This cover closes the left side of a care robot's head, between the deck that it stands on and the display above. Taking the deck's top directly under the display's hinge axis, on the middle plane, as datum, the head's inner panels end 106.5 mm to the left and an arm pad begins at about 195 mm; the hinge axis is 184 mm up with a barrel of 19 mm radius round it, the display's back slopes down forward at 39.4°, with its outer face in a plane that passes 2.5 mm under the axis, and the head's rear cover starts 79 mm behind. M4 screws come up through the deck 39.2 mm ahead of the datum and 38.7 mm behind it, 167.8 and 171.9 mm to the left; the cover bears only wiping and a hand's push, and 300 are needed yearly.

The cover is a shell that is open towards the head and at the deck, so 3 mm ABS can be formed over one plug and pulled off sideways. Its flanks have 3° of draft.

Its outline follows the neighbours. The sloping edge runs parallel to the display's back with about 3 mm between them. The top stays 162 mm above the deck, 3 mm below the barrel, and steps down to 141 mm towards the rear cover.

The inner edge is at 107 mm, half a millimetre outside the head's panels. The outer face flares by 3° towards the rear and stays inside the arm pad. The edges round that face have a radius of 5 mm, which forms well and is kind to hands.

The rim is trimmed on the forming tool and stands 0.2 mm off the deck. The shell has no holes: blocks for the deck's screws are bonded inside its outer wall.

The part in CadQuery (millimetres):

```python
"""Cheek left.

x runs to the robot's left, y rearward and z up; the brief's datum is at (0, 112, 797).
"""

import math
import cadquery as cq

WALL = 3  # thermoformed ABS, drawn even; it thins to about half where the draw is deepest
EDGE_R = 5
DECK_Z = 797
CHEEK_X, CHEEK_FRONT_X, CHEEK_FLARE, CHEEK_DRAFT = 107, 179, 3, 3
CHEEK_PROFILE = ((-8, 780), (-60, 811), (-61, 849), (-40, 849), (93, 959), (128, 959), (140, 938), (184, 938), (190, 780))
CHEEK_R = 7
TRIM_GAP = 0.2  # under a rim that is trimmed on the forming tool
Z = cq.Vector(0, 0, 1)


def span(x0, x1, y0, y1, z0, z1):
    """A block between its faces."""
    return cq.Workplane("XY", origin=(x0, y0, z0)).box(x1 - x0, y1 - y0, z1 - z0, centered=False)


CHEEK_FACE = cq.Plane(
    origin=(CHEEK_FRONT_X, CHEEK_PROFILE[1][0], 0),
    xDir=(math.sin(math.radians(CHEEK_FLARE)), math.cos(math.radians(CHEEK_FLARE)), 0),
    normal=(math.cos(math.radians(CHEEK_FLARE)), -math.sin(math.radians(CHEEK_FLARE)), 0),
)


def drawn_in(plane, corners, inset, radius):
    """A polygon, given anticlockwise, with its sides moved in and its corners rounded."""
    p = [cq.Vector(y, z, 0) for y, z in corners]
    for k, here in enumerate(p):
        a = (here - p[k - 1]).normalized()
        b = (p[(k + 1) % len(p)] - here).normalized()
        corner = here + Z.cross(a + b) * (inset / (1 + a.dot(b)))
        r = radius - inset if a.cross(b).z > 0 else radius / 2 + inset
        half = a.getAngle(b) / 2
        start = corner - a * (r * math.tan(half))
        middle = corner + (b - a).normalized() * (r / math.cos(half) - r)
        end = corner + b * (r * math.tan(half))
        plane = plane.lineTo(start.x, start.y) if k else plane.moveTo(start.x, start.y)
        plane = plane.threePointArc((middle.x, middle.y), (end.x, end.y))
    return plane.close()


def cheek_form(inset=0):
    plane = cq.Workplane("YZ", origin=(CHEEK_X - 23, 0, 0))
    beyond = cq.Workplane(CHEEK_FACE).workplane(offset=-inset).rect(2400, 2400).extrude(200)
    return (
        drawn_in(plane, CHEEK_PROFILE[::-1], inset - 1, CHEEK_R + 7)
        .extrude(115, taper=CHEEK_DRAFT)
        .cut(beyond)
        .faces(">X")
        .edges()
        .fillet(EDGE_R - inset)
    )


def make_cheek_left():
    return (
        cheek_form()
        .intersect(span(CHEEK_X, 400, -100, 400, DECK_Z + TRIM_GAP, 1000))
        .cut(cheek_form(WALL))
    )


result = make_cheek_left()
```
